Design the short column that holds up the rear of a slide beam in a robot's welded turning frame.

- Below is a flat steel plate, above a solid beam 60 mm wide; the space between them is 260 mm.
- A horizontal sill, 60 mm wide and 50 mm high, meets its front face at the foot.
- Behind it, 2 mm away, a solid block 60 mm high is welded to the plate, and an upright is screwed on above that after welding. The beam's underside ends 1 mm past the post's rear face.
- Load: 12 kN down, and in an emergency stop 17 kN along the beam. Both ends are welded all round.
- A grease line runs level across its outer side, and needs a fixing point 55 mm above the plate.
- The frame is painted and works in a dusty hall.
- 100 a year, from a shop that saws and welds.

The emergency stop governs. With both ends fixed, 17 kN bends the post with 17 x 130 = 2.2 kN m. A 60 x 50 mm box section with 5 mm walls has 13,800 mm³ in that direction, so it sees 160 MPa, and 12 more from the weight. S235 takes that. A 3 mm wall would reach about 250 MPa and yield.

The 60 mm side matches the beam, so their faces lie flush. The post is sawn square to 260 mm.

Square ends would leave a weld no corner at the beam's sides, and only 1 mm at the rear. So both ends are ground to a 45 degree bevel, 4 mm deep, all round the outside. Filled, it gives 4 mm of weld, which sees about 205 MPa in the emergency stop, weight included; S235 takes that too. The foot is welded first, and ground flush in front and behind, before the sill and the block close it in. The weld at the top is ground flush at the rear, to clear the upright.

A 4.5 mm vent at mid-height, in the wall opposite the grease line, lets the hot air out during welding. The outer wall has a small thread at 55 mm for the line's clip.

The model, in CadQuery:

```python
"""Rear post."""

import cadquery as cq

BAR = 60
FRAME_POST = 260
SILL_H = 50
TUBE_WALL = 5
POST_CLIP = 55
WELD_BEVEL = 4  # the beam's sides lie flush with the post's, and leave a fillet no corner


def frame_tube(w, h, length, clip, bevel, wall=TUBE_WALL):
    """Box section along Z, with a vent for welding in its -X wall."""
    bore = cq.Workplane("XY").rect(w - 2 * wall, h - 2 * wall).extrude(length)
    vent = cq.Workplane("YZ", origin=(-w / 2, 0, length / 2)).circle(4.5 / 2).extrude(wall)
    clip_hole = cq.Workplane("YZ", origin=(w / 2, 0, clip)).circle(4 / 2).extrude(-wall)
    return (
        cq.Workplane("XY")
        .rect(w, h)
        .extrude(length)
        .edges("|Z")
        .fillet(wall)
        .faces("<Z or >Z")
        .edges()
        .chamfer(bevel)
        .cut(bore)
        .cut(vent)
        .cut(clip_hole)
    )


result = frame_tube(BAR, SILL_H, FRAME_POST, clip=POST_CLIP, bevel=WELD_BEVEL)
```
